On top of a liquid chromatograph, three full 1-litre bottles, each about 100 mm across and 50 N together, must stand safely, and drips of water, methanol or acetonitrile must run into a pan below at x = 45, y = -44. Taking the base's front edge, centre line and underside as zero (the front cover stands 11 mm forward of it, the feet 3 mm below), the base is 422 x 325 mm with a front scallop 16 deep at 132 radius; it has supports at z = 14, one across at x = 74 and one on each side at x = 104, and two screw seats at z = 5, x = 110 and 340 on the centre line, for 2.9 mm screws that enter 7 mm from below. Side panels end at z = 64.7, with lips 2.1 thick from y = ±157.6 outwards that rise 5 mm further and must be held in place, the rear is open above z = 16, the name plate needs a recess 55 x 9 mm in the front with its floor upright at x = 0.6, and 1,500 tubs are needed a year.

PP resists the solvents, and a moulding can join the bottle well, the unit's top rim and its rear wall in one piece.

The well measures about 373 x 310 mm inside, room for three bottles with space to grip them. It is 64.5 mm deep at its drain and 46 mm at the rear, so its walls help to keep a knocked bottle in. The drain, an 8 mm hole, opens above the pan. The 2.5 mm floor falls 3 degrees to it from all four sides, so that the valleys between its faces still fall 2; a level floor would sag by a few millimetres under bottles behind the supports and keep the drips. Ribs under the floor reach down to the supports at z = 14. Halfway back they are 9 mm deep and make the floor about eight times as stiff, so the sag stays near 1 mm where the floor lies 9 mm above the drain. The bottles lean by 3 degrees, and tip only beyond 20.

Around the well, the rim turns down to z = 65. The side-panel lips fit between this skirt and the well, so fitting the tub locks the panels without screws of their own. At the rear a wall continues down to z = 16.3 and closes the unit.

Two 6.2 mm bosses reach down to the screw seats from 7 mm square posts under the floor. Their 2.3 mm holes are 9 mm deep, 2 mm more than the screws need. Deep walls have 0.6 degrees of draft, which keeps the well's width nearly constant.

CAD program (FreeCAD, mm):

```python
"""Solvent tub."""

import math

import FreeCAD as App
import Part
from FreeCAD import Vector

HEIGHT = {"Detector": 140, "Thermostat": 140, "Sampler": 200, "Pump": 180, "Degasser": 80, "Tray": 80}
WALL = 2.5
DRAFT = 1
DEEP_DRAFT = 0.6
DEPTH = 422
BAND_Y = 162.5
LIP_Y = 157.6
BASE_H = 16
TOP_H = 15
PLAY = 0.3
SCALLOP_R, SCALLOP_DEEP = 132, 16
TUB_SCREWS = [(110, 0), (340, 0)]
SPOUT, LEAK_SENSOR = (-44, 7), (45, -100)
TUB_X, TUB_TOP, TUB_FLOOR, TUB_SEAT = (24, 402), 81, 14, 5
FALL = 3  # degrees, from each side of the well's floor to the drain hole
RIB, POST, RIB_TOP = 1.5, 7, 34  # ribs, and posts over the bosses; the floor's underside ends below their top


def about(middle, size):
    return middle - size / 2, middle + size / 2


def lean(depth, taper):
    return abs(depth) * math.tan(math.radians(taper))


def outline(x, y, z, r=0):
    """Rectangle at height z, with corners of radius r."""
    (x0, x1), (y0, y1) = x, y
    if not r:
        corners = [(x0, y0), (x1, y0), (x1, y1), (x0, y1), (x0, y0)]
        return Part.makePolygon([Vector(a, b, z) for a, b in corners])
    centres = [(x1 - r, y1 - r), (x0 + r, y1 - r), (x0 + r, y0 + r), (x1 - r, y0 + r)]
    arcs = [
        Part.makeCircle(r, Vector(a, b, z), Vector(0, 0, 1), 90 * i, 90 * (i + 1))
        for i, (a, b) in enumerate(centres)
    ]
    edges = []
    for i, arc in enumerate(arcs):
        edges += [Part.makeLine(arcs[i - 1].Vertexes[1].Point, arc.Vertexes[0].Point), arc]
    return Part.Wire(edges)


def pad(z, x, y, depth, r=0, taper=0):
    """Block from height z, up or down by depth; its walls lean inward by taper."""
    d = lean(depth, taper)
    end = outline((x[0] + d, x[1] - d), (y[0] + d, y[1] - d), z + depth, r - d if r else 0)
    return Part.makeLoft([outline(x, y, z, r), end], True, True)


def band(z, depth, inset=0):
    """Plan shared by base and tub, with the front scallop through which the solvent lines pass."""
    block = pad(z, (inset, DEPTH - inset), about(0, 2 * (BAND_Y - inset)), depth, 0 if inset else 2, DRAFT)
    centre = Vector(SCALLOP_DEEP - SCALLOP_R, 0, z)
    r = SCALLOP_R + inset
    scallop = Part.makeCone(r, r + lean(depth, DRAFT), depth, centre)
    # keep the cone's seam outside the block
    return block.cut(scallop.rotated(centre, Vector(0, 0, 1), 180))


def above_floor(z):
    """The room above four faces that fall to height z at the drain hole."""
    (x0, x1), (y0, y1), top = (0, DEPTH), about(0, 2 * BAND_Y), TUB_TOP + 1

    def valley(middle, start, end):
        low, high = about(middle, 2)
        left, right = z + lean(low - start, FALL), z + lean(end - high, FALL)
        return [(start, top), (start, left), (low, z), (high, z), (end, right), (end, top), (start, top)]

    along = Part.Face(Part.makePolygon([Vector(x, y0, h) for x, h in valley(LEAK_SENSOR[0], x0, x1)]))
    across = Part.Face(Part.makePolygon([Vector(x0, y, h) for y, h in valley(SPOUT[0], y0, y1)]))
    return along.extrude(Vector(0, y1 - y0, 0)).common(across.extrude(Vector(x1 - x0, 0, 0)))


skirt, under, well_w = HEIGHT["Tray"] - TOP_H, TUB_TOP - WALL, 2 * (LIP_Y - 0.1)

tub = band(skirt, TUB_TOP - skirt).cut(band(skirt, under - skirt, WALL))

flap = pad(skirt, (DEPTH - WALL, DEPTH), about(0, well_w - 0.4), BASE_H + PLAY - skirt, taper=DEEP_DRAFT)
well = pad(under, TUB_X, about(0, well_w), TUB_FLOOR - under, 8, DEEP_DRAFT)
boss_h = TUB_FLOOR - TUB_SEAT
bosses = [
    Part.makeCone(3.1, 3.1 - lean(boss_h, DEEP_DRAFT), boss_h, Vector(x, y, TUB_FLOOR), Vector(0, 0, -1))
    for x, y in TUB_SCREWS
]
tub = tub.multiFuse([flap, well] + bosses).removeSplitter()

# the core under the sloping floor starts 1 mm below the well; it leaves ribs, which rest on the supports, and the bosses' posts
rib_h = RIB_TOP - TUB_FLOOR
inset = WALL + lean(TUB_FLOOR - under, DEEP_DRAFT)
core = pad(TUB_FLOOR - 1, (TUB_X[0] + inset, TUB_X[1] - inset), about(0, well_w - 2 * inset), rib_h + 1, 5.5, DEEP_DRAFT)
core = core.cut(above_floor(TUB_FLOOR))
ribs = [
    pad(RIB_TOP, (TUB_X[0] + 2, TUB_X[1] - 2), about(y, RIB), -rib_h, taper=DEEP_DRAFT)
    for y in range(-119, 120, 34)
]
ribs += [
    pad(RIB_TOP, about(x, RIB), about(0, well_w - 4), -rib_h, taper=DEEP_DRAFT)
    for x in range(90, 367, 46)
]
posts = [pad(RIB_TOP, about(x, POST), about(y, POST), -rib_h - 2, taper=DEEP_DRAFT) for x, y in TUB_SCREWS]
for piece in ribs + posts:
    core = core.cut(piece)
tub = tub.cut(core)

hollow = pad(TUB_TOP, (TUB_X[0] + WALL, TUB_X[1] - WALL), about(0, well_w - 2 * WALL), TUB_FLOOR - under, 5.5, DEEP_DRAFT)
tub = tub.cut(hollow.common(above_floor(TUB_FLOOR + WALL)))
for x, y in TUB_SCREWS:
    tub = tub.cut(Part.makeCylinder(2.3 / 2, boss_h, Vector(x, y, TUB_SEAT)))
tub = tub.cut(Part.makeCylinder(4, 2 * WALL, Vector(LEAK_SENSOR[0], SPOUT[0], TUB_FLOOR - 1)))  # drains into the leak pan
tub = tub.cut(Part.makeBox(0.6, 55, 9, Vector(0, 95, skirt + 3)))  # recess for the name plate

result = tub.removeSplitter()
Part.show(result)
```
